A small quadcopter stands on two of these in front, one under each motor. The same piece must serve left and right. Datum: motor axis and motor seat; x away from the body, z up.

Requirements:
- It meets the arm's round underside, 24.6 mm across, at z -7.3. Inward of x -13.5 the arm hangs down to z -11.3.
- Two M2 x 12 screws at (-6.7, ±6.7) pass through leg and arm into the motor's base, which is tapped from z 0 to 3.6.
- It touches the ground at about x -11.5, z -51.5.
- It houses an antenna of 26 x 4.2 x 0.9 mm, low down and away from the motor.
- A lamp lens, 13.5 high and 7 wide, sits with its back at x 12.2, z -14.5 and faces outward, 10° down.
- Both leads, 0.8 mm, enter the arm through an 8 mm hole at x 2.5.
- A hard landing puts 30 N on the foot.
- 8,000 a year.

Antenna and leads have to go inside, so the leg is a hollow shin in PA6-GF30, which lets radio through where metal would not. It is symmetric about its middle plane, so one mould, parted along that plane, serves both sides.

The foot lies inward of the motor, so the shin leans about 21° and a slide cores it from the top along that lean. Solid plastic 3 mm thick is left under the hollow, where it meets the ground. A slot of 1 x 4.4 mm in this floor holds the antenna's lower end.

The screw heads sit at z -9, which leaves 1.7 mm of leg under them and 3 mm of thread in the motor's base. Their seats are notches open to the side, so that the mould can leave them; the holes are drilled. A second slide forms the lamp's flat seat, with a passage behind it for the lead. Behind the round top a short tail carries on the arm's keel.

The part in CadQuery (millimetres):

```python
"""Leg."""

import math
import cadquery as cq

DRAFT = 1.0
CLEAR = 2.3
HEAD_ROOM = 4.4
FRONT_L = 157.5
FRONT_ROWS = [(7, 7, 73.9, 62.5, 61), (11, 7, 73.7, 62.2, 60.5), (26, 7.2, 72.6, 61, 54.5), (FRONT_L, 7, 60.7, 52, 46.7)]
FRONT_POD_Z, FRONT_CANT, FRONT_POD_H = 59.8, 4.5, 7.3
KEEL_HALF = 2
STRIP_T = 1.3
LEG_ROWS = [(-10.8, -11.5, 12.6, 10.6, 2.1), (-14.5, -7.6, 12, 7.6, 2.5), (-19, -6.3, 10.1, 6.3, 3), (-49.5, -16.3, -5.3, 4.1, 3), (-50.8, -16.2, -6.3, 3.5, 3), (-51.5, -15.2, -7.8, 2.4, 3)]  # z, inner, outer, half width, fullness
LEG_LEAN, LEG_SEAT = 21, 9
FRONT_LAMP, FRONT_LAMP_LEAN = (12.2, -14.5), 10
LENS_W = 7
LENS_H = 13.5
ANTENNA_AT = (-11.6, 0, -49.6)
ANTENNA_LEAN = LEG_LEAN
MOTOR_D = 26
MOTOR_PCD = 19


def tan(degrees):
    return math.tan(math.radians(degrees))


def sin(degrees):
    return math.sin(math.radians(degrees))


def cos(degrees):
    return math.cos(math.radians(degrees))


def outline(points, blends):
    """A closed outline whose corners are blended over a length, one for each corner."""
    points = [cq.Vector(*p) for p in points]
    corners = [[p + (q - p).normalized() * min(b, 0.42 * (q - p).Length) for q in (points[k - 1], points[(k + 1) % len(points)])]
               for k, (p, b) in enumerate(zip(points, blends))]
    edges = []
    for k, (a, b) in enumerate(corners):
        if blends[k]:
            edges.append(cq.Edge.makeBezier([a, points[k], b]))
        edges.append(cq.Edge.makeLine(b, corners[(k + 1) % len(points)][0]))
    return cq.Wire.assembleEdges(edges)


def ruled(wires):
    return cq.Workplane(obj=cq.Solid.makeLoft(wires, True))


def slot(location, w, h, z0, z1, draft):
    """A slot, w along x at z0, narrowing toward z1 by the draft."""
    less = 2 * abs(z1 - z0) * tan(draft)
    return (
        cq.Workplane(cq.Plane(location))
        .workplane(offset=z0)
        .slot2D(w, h)
        .workplane(offset=z1 - z0)
        .slot2D(w - less, h - less)
        .loft(ruled=True)
    )


def whole(half):
    """A half outline and its mirror image in x."""
    return [*half, *((-p[0], *p[1:]) for p in reversed(half))]


MOTOR_SCREWS = [(MOTOR_PCD / 2 * cos(a), MOTOR_PCD / 2 * sin(a)) for a in (135, -135)]
LAMP_AT = (FRONT_LAMP[0], 0, FRONT_LAMP[1])
LEG_LAMP = cq.Location(LAMP_AT, (0, 1, 0), 90 + FRONT_LAMP_LEAN)


def beam(rows):
    """An arm's channel up to the seam with its strip."""
    def section(x, half, top, edge, keel):
        seam = top - STRIP_T
        low = half - (seam - edge) * tan(DRAFT)
        side = [(KEEL_HALF, keel), (low, edge), (half, seam)]
        return outline([(x, y, z) for y, z in whole(side)], [1.5, 1.2, 0, 0, 1.2, 1.5])
    return ruled([section(*row) for row in rows])


def row_at(rows, x):
    a, b = next(((a, b) for a, b in zip(rows, rows[1:]) if x <= b[0]), rows[-2:])
    return tuple(p + (q - p) * (x - a[0]) / (b[0] - a[0]) for p, q in zip(a, b))


def round_section(z, x0, x1, half, fullness):
    """An outline between an ellipse (fullness 2) and a rectangle."""
    def bend(v):
        return math.copysign(abs(v) ** (2 / fullness), v) if abs(v) > 1e-9 else 0

    points = [cq.Vector((x0 + x1) / 2 + (x1 - x0) / 2 * bend(cos(a)), half * bend(sin(a)), z)
              for a in (0, 20, 45, 70, 90, 110, 135, 160, 180, 200, 225, 250, 270, 290, 315, 340)]
    return cq.Wire.assembleEdges([cq.Edge.makeSpline(points, periodic=True, parameters=list(range(17)))])


def leg_room():
    """The leg is cored along its own lean; the antenna lies in it."""
    def cored(x0, x1, half, floor, n):
        shift = (floor + 6) * tan(LEG_LEAN)
        return ruled([round_section(-6, x0, x1, half, n), round_section(floor, x0 + shift + 0.15, x1 + shift - 0.15, half - 0.15, n)])

    shin = ruled([round_section(-6, -0.7, 10.8, 5, 3), round_section(-48.5, -14.9, -7.4, 2.7, 3)])
    return [shin, cored(-10.6, 3, 3.6, -9.8, 4), cored(-5.4, 4, 3.3, -12.6, 4), cored(-1.8, 9, 8.6, -10.4, 2.5)]


def antenna_slot():
    plane = cq.Plane(cq.Location(ANTENNA_AT, (0, 1, 0), ANTENNA_LEAN))
    return cq.Workplane(plane).box(1, 4.4, 2.5, centered=(True, True, False))


def leg_screw_notches():
    """The screw heads' seats are open to the side, so that the mould leaves them"""
    x, y = MOTOR_SCREWS[0]
    return (
        cq.Workplane("XY", origin=(0, 0, -LEG_SEAT))
        .pushPoints([(x, y + 3), (x, -y - 3)])
        .slot2D(HEAD_ROOM + 6, HEAD_ROOM, 90)
        .extrude(LEG_SEAT - 18)
    )


LAMP_LEAD = slot(cq.Location(LAMP_AT, (0, 1, 0), 90 + LEG_LEAN) * cq.Location((0.7, 0, 0)), 10, 4, 2.5, -7.5, 0.6)


def leg_moulding():
    rim = MOTOR_D / 2 - FRONT_POD_H * tan(FRONT_CANT + DRAFT)
    part = ruled([round_section(*row) for row in [(-FRONT_POD_H, -rim, rim, rim, 2), *LEG_ROWS]])

    spread = (20 - FRONT_POD_H) * tan(FRONT_CANT)
    tail_room = (
        cq.Workplane("XZ")
        .polyline([(-13.3, -FRONT_POD_H), (0, -FRONT_POD_H), (spread, -20), (-13.3 - spread, -20)])
        .close()
        .extrude(20, both=True)
    )
    tail = (
        beam([row_at(FRONT_ROWS, FRONT_L - 16), row_at(FRONT_ROWS, FRONT_L - 4)])
        .translate((-FRONT_L, 0, -FRONT_POD_Z))
        .rotate((0, 0, 0), (0, 1, 0), FRONT_CANT)
        .intersect(tail_room)
    )

    above = cq.Workplane("XY", origin=(0, 0, -FRONT_POD_H)).box(40, 40, FRONT_POD_H, centered=(True, True, False))
    lamp = slot(LEG_LAMP, LENS_H + 1.6, LENS_W + 1.6, 0, -4.2, -8).cut(above)

    part = part.union(tail).union(lamp)
    for room in [*leg_room(), antenna_slot(), leg_screw_notches(), LAMP_LEAD]:
        part = part.cut(room)
    return part


screw_holes = (
    cq.Workplane("XY", origin=(0, 0, -FRONT_POD_H))
    .pushPoints(MOTOR_SCREWS)
    .circle((CLEAR + 0.1) / 2)
    .extrude(FRONT_POD_H - LEG_SEAT)
)

result = leg_moulding().cut(screw_holes)
```
